This boss joins a track sprocket to its gearbox shaft. All distances run outward from the shaft's shoulder. The shaft is 25 mm in diameter up to 54 mm, with a key 8 × 7 × 40 centred at 28 mm; an M16 nut then clamps the boss through a washer 40 mm across. A bolting flange, 10 mm thick with a 50.3 mm bore, lies from 34 to 44 mm. The sprocket, 12 mm thick with a 60.3 mm bore, lies against it from 44 to 56 mm and must be centred. Peak torque is 160 N·m in both directions, and the track pulls sideways with 3 kN. Mud and water surround it. Yearly number: 600.

Two diameters do the locating. The first 44 mm are 50 mm across and carry the flange, which slides on from the gearbox side until it meets the step. The last 12 mm are 60 mm across and centre the sprocket.

The boss is 56 mm long, 2 mm more than the plain part of the shaft, so the washer clamps the boss and doesn't bottom on the shaft.

At 160 N·m the key pushes with 160 ÷ 0.0125 = 12.8 kN. It bears on about 3 × 32 mm of the boss, which is 133 MPa. S355 takes that and welds well to the flange.

The boss is turned from bar in two set-ups. The bore is finished and the keyway broached after the flange is welded on, because welding would pull a finished bore out of square. The keyway runs right through, as broaching needs.

The part in FreeCAD (millimetres):

```python
"""Hub boss."""

import FreeCAD as App
import Part
from FreeCAD import Vector

LEAD_IN = 0.5
TRACK_Y = 505
SPROCKET_T = 12
SPIGOT_D = 60
BOSS_D = 50
BOSS_L = 56
BOSS_Y = 455
SHAFT_D = 25
KEY_W = 8
KEYWAY_TO = 15.8

BOSS_SHOULDER = TRACK_Y - SPROCKET_T / 2 - BOSS_Y


def make_hub_boss():
    boss = Part.makeCylinder(BOSS_D / 2, BOSS_SHOULDER)
    spigot = Part.makeCylinder(SPIGOT_D / 2, BOSS_L - BOSS_SHOULDER, Vector(0, 0, BOSS_SHOULDER))
    boss = boss.fuse(spigot).removeSplitter()
    boss = boss.cut(Part.makeCylinder(SHAFT_D / 2, BOSS_L))
    ends = [e for e in boss.Edges
            if abs(e.CenterOfMass.z) < 1e-4 or abs(e.CenterOfMass.z - BOSS_L) < 1e-4]
    boss = boss.makeChamfer(LEAD_IN, ends)
    keyway = Part.makeBox(KEYWAY_TO, KEY_W, BOSS_L, Vector(0, -KEY_W / 2, 0))
    return boss.cut(keyway)


result = make_hub_boss()
Part.show(result)
```
